Wire must never touch the steel of a small rotor core. One part, used at both ends, covers the core's end and its slots. Zero is the core's end face, outward positive.

- Core: 23 mm diameter, 21 mm long, five slots between 2.8 mm wide parallel teeth. Slot mouths are 2 mm, slot roofs peak at radius 11.2 mm, roots have 2 mm and outer corners 1.2 mm radius.
- Shaft: up to 3.39 mm diameter.
- Winding: five coils of 0.3 mm wire, wound under tension. End turns pile from 1 to 6 mm, within radius 9.5 mm, and must be held off the shaft.
- Rear end: a commutator seats at 6.5 mm. Its 5.2 mm neck reaches in to 1.3 mm and has a slot 1.45 mm wide and 2.3 mm deep, to be timed to a core slot.
- Front end: a 5 mm collar sits round the shaft from 4.1 to 7.1 mm.
- UL 94 V-0, 115 °C lasting. 1,000,000 a year.

Moulding joins end plate, slot liners and winding post in one piece of flame-retardant PA6-GF30, stiff enough for wire tension.

The plate is 1 mm thick and 22.6 mm across, just inside the core's rim. Liners hang 10.25 mm into every slot, so two parts cover the core except for 0.5 mm at its middle, which the wire bridges. They are 0.9 mm thick at the root, with 0.03 mm of play to the steel, and taper by 0.55° on each face to release from the mould. At the plate the mouth narrows to 1.8 mm, so wire going in meets plastic before the tooth tips.

A sleeve 7 mm across and 5.5 mm long carries the end turns and reaches the commutator's seat at 6.5 mm. Its 5.2 mm bore takes the neck or the collar. Inside it, in line with a slot, a dog 1.4 mm wide and 2.3 mm high times the commutator. The 3.6 mm shaft hole clears the knurl.

The part in build123d (millimetres):

```python
"""End insulator. Covers one end of the core and lines all slots, from lip to lip, to the core's middle; its sleeve carries the end turns."""

from math import radians, sin, tan
from build123d import *

COLLAR_D = 5
SLOTS = 5
SLOT_PITCH = 360 / SLOTS
CORE_D = 23
SHEET_T = 0.5
SHEETS = 42
CORE_L = SHEETS * SHEET_T
TOOTH_W = 2.8
SLOT_TOP = 11.2
SLOT_ROOF_ANGLE = 68
SLOT_ROOT_R = 2
SLOT_CORNER_R = 1.2
SLOT_MOUTH = 2
TIP_R = 0.25
INSULATOR_D = 22.6
INSULATOR_T = 1
INSULATOR_BORE = 3.6
LINER_T = 0.9  # at the root of the slot walls that each insulator carries
LINER_PLAY = 0.03
LINER_MOUTH = SLOT_MOUTH - 0.2  # keeps the wire off the tooth tips as it is wound in
LINER_L = CORE_L / 2 - 0.25
LINED = LINER_PLAY + LINER_T
SLEEVE_D = 7
SLEEVE_BORE = COLLAR_D + 0.2
SLEEVE_L = 5.5  # stands past the end turns
DOG_W, DOG_H, DOG_PLAY = 1.4, 2.3, 0.05
DRAFT, FINE_DRAFT = 1, 0.55
UP = (Align.CENTER, Align.CENTER, Align.MIN)
OUTWARD = (Align.MIN, Align.CENTER, Align.MIN)


def rounded(corners):
    """A face through corners (x, y) or (x, y, radius)."""
    with BuildSketch() as outline:
        with BuildLine():
            Polyline([corner[:2] for corner in corners], close=True)
        make_face()
        for x, y, radius in (corner for corner in corners if len(corner) == 3):
            fillet(outline.vertices().sort_by_distance((x, y, 0))[0], radius)
    face = outline.face()
    return face if face.normal_at().Z > 0 else -face


def lean(height, draft=DRAFT):
    """What a drafted wall gives way over its height."""
    return height * tan(radians(draft))


def slot_line(inset, mouth):
    """Corners of the winding slot that lies along +X: lip, shoulder, root, shoulder, lip."""
    flank, roof = radians(SLOT_PITCH / 2), radians(SLOT_ROOF_ANGLE)
    root = (TOOTH_W / 2 + inset) / sin(flank)
    ridge = SLOT_TOP - inset / sin(roof)
    y = (ridge - root) / (1 / tan(flank) + 1 / tan(roof))
    x = root + y / tan(flank)
    lip = ridge - mouth / 2 / tan(roof)
    return [(lip, mouth / 2), (x, y, SLOT_CORNER_R - inset), (root, 0, SLOT_ROOT_R - inset), (x, -y, SLOT_CORNER_R - inset), (lip, -mouth / 2)]


def open_slot_corners(inset=0, mouth=SLOT_MOUTH):
    """The slot with its mouth, which runs out past the core's rim."""
    above, *walls, below = slot_line(inset, mouth)
    past = CORE_D / 2 + SHEET_T
    return [*walls, (*below, TIP_R), (past, -mouth / 2, TIP_R), (past, mouth / 2, TIP_R), (*above, TIP_R)]


def star(diameter, bore, slot_corners):
    """The armature's outline: five teeth round the shaft's hole."""
    slot = rounded(slot_corners)
    with BuildSketch() as outline:
        Circle(diameter / 2)
        with PolarLocations(0, SLOTS):
            add(slot, mode=Mode.SUBTRACT)
        Circle(bore / 2, mode=Mode.SUBTRACT)
    return outline.sketch


def slot_liner():
    """The drafted wall that hangs from an end insulator into the slot along +X."""
    root, tip = (rounded(slot_line(LINER_PLAY + thin, SLOT_MOUTH + TIP_R + 2 * thin) + slot_line(LINED - thin, SLOT_MOUTH + TIP_R + 2 * thin)[::-1])
                 for thin in (0, lean(LINER_L, FINE_DRAFT)))
    with BuildPart() as liner:
        loft([root, Pos(0, 0, -LINER_L) * tip], ruled=True)
    return liner.part


plate = star(INSULATOR_D, INSULATOR_BORE, open_slot_corners(LINED, LINER_MOUTH))
liner = slot_liner()
taper = lean(SLEEVE_L, FINE_DRAFT)
with BuildPart() as insulator:
    extrude(plate, INSULATOR_T)
    with PolarLocations(0, SLOTS):
        add(liner)
    with Locations((0, 0, INSULATOR_T)):
        Cone(SLEEVE_D / 2, SLEEVE_D / 2 - taper, SLEEVE_L, align=UP)
        Cone(SLEEVE_BORE / 2, SLEEVE_BORE / 2 + taper, SLEEVE_L, align=UP, mode=Mode.SUBTRACT)
    with Locations((INSULATOR_BORE / 2 + DOG_PLAY, 0, INSULATOR_T)):  # dog that times the commutator
        Box((SLEEVE_BORE - INSULATOR_BORE) / 2, DOG_W, DOG_H, align=OUTWARD)

result = insulator.part
```
